A round cover closes the outer end of each hip drive on a walking exoskeleton. The motor's driver board lies just beneath it. Radii are from the hip axis, heights from the housing's seat.

- Stand on the seat, which runs outward from radius 30.3 mm, inside a trim ring with a bore of radius 31.5 mm and a height of 1.8 mm.
- Carry off the power stage's heat. It comes through filler of 3 W/m K, which lies on the board between radii 10 and 24.5 mm over 82 degrees. The board's upper face is at −0.2 mm.
- Clear three screw heads, 4 mm across, at radius 26.5 mm; their tops are at +0.6 mm.
- Stay insulated from the five live solder joints of the supply and phase leads, on the board's upper face at radius 27 mm.
- It is the widest point of the product, so keep it low. It meets door frames, rain and dust.
- 10,000 a year.

The cover has to spread heat as well as close the hole, so it is metal. Die-cast A380 suits the number and gives the finished shape without turning.

It is a shallow dome, 4 mm high in the middle, with a wall of 1.1 mm there and 1.3 mm at the rim. The dome keeps the inside close to the board: the filler is 1.8 to 2.9 mm thick. With 358 mm² of filler, 2.3 mm thick in the mean, the path is 0.0023 / (3 × 0.000358) = 2.1 K/W. Polyester tape, 0.1 mm thick, lines the inside between radii 24.6 and 29.7 mm, so that the metal can't short the solder joints. It lies 1.2 mm over the board at their outer edge, so they are trimmed to 1 mm at most. At the screw heads' outer edge about 0.4 mm of air remains under the tape.

The rim has a radius of 31.2 mm, which leaves 0.3 mm to the trim ring and 0.9 mm of seat to stand on. An unbroken bead of toughened epoxy, filled to conduct heat, bonds it to the seat; it holds the cover, keeps out rain and dust, and leads heat on into the housing. Its edge ends level with the ring's top, so nothing catches. The sides have slight draft, and there are no ribs or undercuts, so the tool simply opens along the axis.

CAD program (CadQuery, mm):

```python
"""Cap. Z runs outward along the hip axis, and the housing's seat is at Z = 36.5."""

import math
import cadquery as cq

CAP_SEAT_Z = 36.5
CAP_R = 31.2
CAP_TOP_Z = 40.5
CAP_WALL = 1.1
TRIM_TOP_Z = 38.3


def crown_point(top_z, edge_r, edge_z):
    """A point halfway out on the arc that is level at the axis and ends at the edge."""
    drop = top_z - edge_z
    radius = (edge_r**2 + drop**2) / (2 * drop)
    x = edge_r / 2
    return (x, top_z - radius + math.sqrt(radius**2 - x**2))


def make_cap():
    """The driver board's heat sink."""
    rim = CAP_R - 1.3
    outer = (CAP_R - 0.05, TRIM_TOP_Z)
    inner = (rim - 0.05, TRIM_TOP_Z - CAP_WALL + 0.2)
    return (
        cq.Workplane("XZ")
        .moveTo(0, CAP_TOP_Z)
        .threePointArc(crown_point(CAP_TOP_Z, *outer), outer)
        .lineTo(CAP_R, CAP_SEAT_Z)
        .lineTo(rim, CAP_SEAT_Z)
        .lineTo(*inner)
        .threePointArc(crown_point(CAP_TOP_Z - CAP_WALL, *inner), (0, CAP_TOP_Z - CAP_WALL))
        .close()
        .revolve(360, (0, 0, 0), (0, 1, 0))
    )


result = make_cap()
```
